- Carries a suction cup or a gripper at the end of a hinge, and sets its height and direction on a take-out tool.
- Datum: the hinge's centre, on the post's own axis.
- Below: a slit eye, 16 H7 and 16 mm high, that clamps the post. At least 75 mm of height setting with the eye fully filled, and free turning.
- Above: the hinged piece lies flat against a plane through the post's axis and has an M4 thread at the hinge. It is rounded to at most 9 mm about the hinge; one version has a shoulder 9.2 mm from it. It must swing 90 degrees either way and be held by friction.
- Load: 10 N across the post, 50 mm beyond the hinge.
- Every tool uses twelve, on a robot arm, so grams count. 240 a year.

A half lap gives the hinge its flat face on the post's axis. The ear is 10 mm thick and rounded to 9 mm, so it passes the neighbour's shoulder with 0.2 mm to spare. One 4.5 mm hole takes the M4 screw.

Below the ear a collar, 18 x 20 x 3 mm, sits on the clamp and stops the post from dropping through. Its top is 10 mm under the hinge, 1 mm clear of the swinging piece. The shank is 15.96 mm in diameter and 101 mm long, which, less the end chamfer, gives 84 mm of travel with the eye full.

At full height the load acts about 148 mm above the eye: 1.5 Nm. A solid shank is far more than that needs, so I bore it 10 mm wide and 95 mm deep. That saves 20 g, and the stress is still only 1480 / 338 = 4.4 MPa. It's turned from 6061-T6 bar, then collar and ear are milled.

The model, in CadQuery:

```python
"""Post."""

from math import radians, tan
import cadquery as cq

CLEAR = {3: 3.4, 4: 4.5, 5: 5.5, 6: 6.6}
SHANK = 15.96
POST_LENGTH, POST_HOLLOW, POST_HOLLOW_DEPTH = 114, 10, 95  # length below the hinge's axis; the bore's diameter, and its depth from the lower end
EAR_WIDTH, EAR, EAR_FOOT, POST_NECK = 18, 10, 10, 13

shank = (
    cq.Workplane("XY", origin=(0, 0, -POST_LENGTH))
    .circle(SHANK / 2)
    .extrude(POST_LENGTH - POST_NECK)
    .faces("<Z")
    .edges()
    .chamfer(0.8)
)

neck = cq.Workplane("XY", origin=(0, 0, -POST_NECK)).box(
    EAR_WIDTH, 2 * EAR, POST_NECK - EAR_FOOT, centered=(True, True, False)
)

ear = (
    cq.Workplane("XZ")
    .moveTo(-EAR_WIDTH / 2, -EAR_FOOT)
    .lineTo(EAR_WIDTH / 2, -EAR_FOOT)
    .lineTo(EAR_WIDTH / 2, 0)
    .threePointArc((0, EAR_WIDTH / 2), (-EAR_WIDTH / 2, 0))
    .close()
    .moveTo(0, 0)
    .circle(CLEAR[4] / 2)
    .extrude(EAR)
)

r, lead, point = POST_HOLLOW / 2, 0.5, 140
bore = (
    cq.Workplane("XZ", origin=(0, 0, -POST_LENGTH))
    .polyline([
        (0, 0),
        (r + lead, 0),
        (r, lead),
        (r, POST_HOLLOW_DEPTH),
        (0, POST_HOLLOW_DEPTH + r / tan(radians(point / 2))),
    ])
    .close()
    .revolve(360, (0, 0), (0, 1))
)

result = shank.union(neck).union(ear).cut(bore)
```
